This part is the foot of a mower's cutting-height lift, and also presses a rubber seal onto the floor. Datum: the spindle axis, at the top of eight floor bosses; x forward, z up.

1. The bosses stand on radius 57, the first at +x, with 2.8 mm pilots.
2. A rubber flange 1.8 thick reaches out to radius 52. It lies on a collar at z -1.9 that has a 0.5 bead on radius 49.5.
3. A motor cup, up to radius 30, slides through. Its lugs come down to z 11.5 and need a stop just below.
4. Two 6 mm rods stand at (-21, ±36.4).
5. A lead screw stands at (-42, 0), with a 4 mm journal 7 long under a 6 mm shoulder at z 11. It pushes down with 120 N, or 240 N when stalled. When the cup stalls on its lower stop, the screw pushes the bridge up with 240 N instead.
6. A bridge plate is screwed on at (-60, ±26), z 73.
7. A 22 mm motor hangs at (-67.5, 0), down to z 16.
8. Dry, 0 to 50 °C; 30,000 a year.

Rods, screw and bridge must keep their places to each other, so one moulding carries them all. PA6-GF30 is stiff enough and bears the screw's shoulder: 240 N on 14.4 mm² is 17 MPa.

The base is a 3 mm plate with a bore of radius 32, which clears the cup by 2 mm. Eight ears carry the screws. A flat ring would bow between them and let the seal leak, so two round ribs 7.5 mm high stiffen it, one at the bore and one just outside the bead.

The sockets for rods and screw end at z 11. They hold the rods over 8 mm and stop the cup's lugs 0.5 mm below their lowest place. Two pillars rise to the bridge on either side of the motor. They taper from 16 to 8 mm and are cored from below to keep their walls thin. A screw that stalls on the way down lifts the bridge 18 mm ahead of them: 120 N x 18 mm = 2160 N mm in each. On the 53 mm³ section modulus of its top that is 41 MPa, and 44 MPa with the pull; PA6-GF30 bears about 100 MPa even when moist.

The part in CadQuery (millimetres):

```python
"""Guide base, drawn about the spindle axis. z counts from the ground: the brief's z 0 is 108 here."""

import math
import cadquery as cq

PILOT, CLEAR = 2.8, 3.9  # for thread-forming screws 3.5
CUP_R = 29
COLLAR_R = 48
BASE_Z = 108
BASE_SCREWS = (57, 8)
SOCKET_Z = 119
BRIDGE_Z = 181
GUIDE_R = 42
GUIDE_D = 6
PILLARS = [(-60, 26), (-60, -26)]
JOURNAL_D = 4


def polar(radius, count, start=0.0):
    return [(radius * math.cos(a), radius * math.sin(a)) for a in (math.radians(start + 360 * k / count) for k in range(count))]


def pegs(places, d, root, tip, draft=1.0):
    """Round bosses or core pins, d across at the level root."""
    end = d / 2 - (tip - root) * math.tan(math.radians(draft))
    cone = cq.Solid.makeCone(d / 2, end, tip - root)
    return cq.Workplane("XY", origin=(0, 0, root)).pushPoints(places).eachpoint(lambda loc: cone.moved(loc), True)


def level(z):
    return cq.Workplane("XY", origin=(0, 0, z))


guides = polar(GUIDE_R, 3)[1:]
journal = [(-GUIDE_R, 0)]

top, (screws, count) = BASE_Z + 3, BASE_SCREWS

foot = cq.Workplane("XY", origin=(-50, 0, BASE_Z)).rect(40, 72).extrude(3).edges("|Z").fillet(9)
lugs = level(BASE_Z).polarArray(screws - 4, 0, 360, count).slot2D(8 + 11, 11).extrude(3)

base = (
    level(BASE_Z)
    .circle(COLLAR_R + 6)
    .extrude(3)
    .union(foot)
    .union(lugs)
    .cut(level(BASE_Z).circle(CUP_R + 3).extrude(3))
    .cut(level(BASE_Z).polarArray(screws, 0, 360, count).circle(CLEAR / 2).extrude(3))
)

# two ribs keep the ring flat on its seal
for r in (CUP_R + 3, COLLAR_R + 2):
    rib = pegs([(0, 0)], 2 * r + 4.6, top, SOCKET_Z - 0.5).cut(pegs([(0, 0)], 2 * r, top, SOCKET_Z - 0.5, -1))
    base = base.union(rib)

base = (
    base.union(pegs(guides, 11.4, top, SOCKET_Z))
    .union(pegs(journal, 9.6, top, SOCKET_Z))
    .union(pegs(PILLARS, 16, top, BRIDGE_Z, 3.2))
    .cut(pegs(PILLARS, 11.4, BASE_Z, BRIDGE_Z - 14, 3.2))
    .cut(level(BRIDGE_Z).pushPoints(PILLARS).circle(PILOT / 2).extrude(-11.5))
    .cut(level(top).pushPoints(guides).circle((GUIDE_D + 0.1) / 2).extrude(SOCKET_Z - top))
    .cut(level(top).pushPoints(journal).circle((JOURNAL_D + 0.2) / 2).extrude(SOCKET_Z - top))
)

result = base
```
